- Passes a finger's push to the power switch inside a drone's battery. A long press cuts all power, so it should not be pushed by accident in a bag.
- Datum: inner face of the battery's side wall, on the button's axis.
- Wall: 1.2 mm thick, with a round hole of 3.9 mm.
- Switch: its plunger, 1.8 x 1.3 mm, waits 1.3 mm behind the wall and moves 0.25 mm.
- A circuit board's edge stands 1.7 mm behind the wall, from 1.4 to 2.4 mm below the axis.
- It goes in from inside, before the case is welded, and must never fall out.
- 50,000 a year.

Once the case is welded nobody can reach the button, so it is held by its shape alone: a 3.6 mm stem in the 3.9 mm hole, and behind the wall a flange of 4.8 mm that can't pass.

The flange is 1 mm thick. That leaves 0.3 mm before it touches the plunger, so the switch isn't loaded at rest. With the switch's own 0.25 mm the button travels 0.55 mm, and its flange stops just short of the board's edge.

The stem is 1.4 mm long and stands 0.2 mm proud, so a finger finds it. Nothing draws it back over the 0.3 mm gap, so after a push it can stay 0.1 mm below the wall's face; a finger then finds it by the hole's edge. A flat object in the bag can only press it level with the wall, which leaves 0.1 mm before the flange touches the plunger. A stem of 1.7 mm, half a millimetre proud, would move 0.5 mm: that takes up the 0.3 mm gap and 0.2 of the switch's 0.25 mm, and can work the switch by accident. The full travel takes the stem's end 0.35 mm into the hole. A fingertip of 8 mm radius dips 0.24 mm into the hole by its roundness, and its soft flesh must give the other 0.11 mm, and the switch's force as well. From inside so small a hole that takes a hard push with the very tip of the finger: this is the short stem's weak spot. A thing narrower than the hole, such as a pen's tip, can still push it by accident. The outer edge is rounded by 0.4 mm.

It is moulded in ABS, parted at the flange. Being round, it can go in at any angle.

CAD program (FreeCAD, mm):

```python
"""Power button."""

import FreeCAD as App
import Part
from FreeCAD import Vector

BUTTON_D = 3.6

# the stem stands 0.2 proud, less than the 0.3 gap to the plunger, so a flat object can't work the switch
stem = Part.makeCylinder(BUTTON_D / 2, 1.4)
stem = stem.makeFillet(0.4, [e for e in stem.Edges if abs(e.CenterOfMass.z - 1.4) < 1e-4])
button = Part.makeCylinder(BUTTON_D / 2 + 0.6, 1, Vector(0, 0, -1)).fuse(stem).removeSplitter()

result = button
Part.show(result)
```
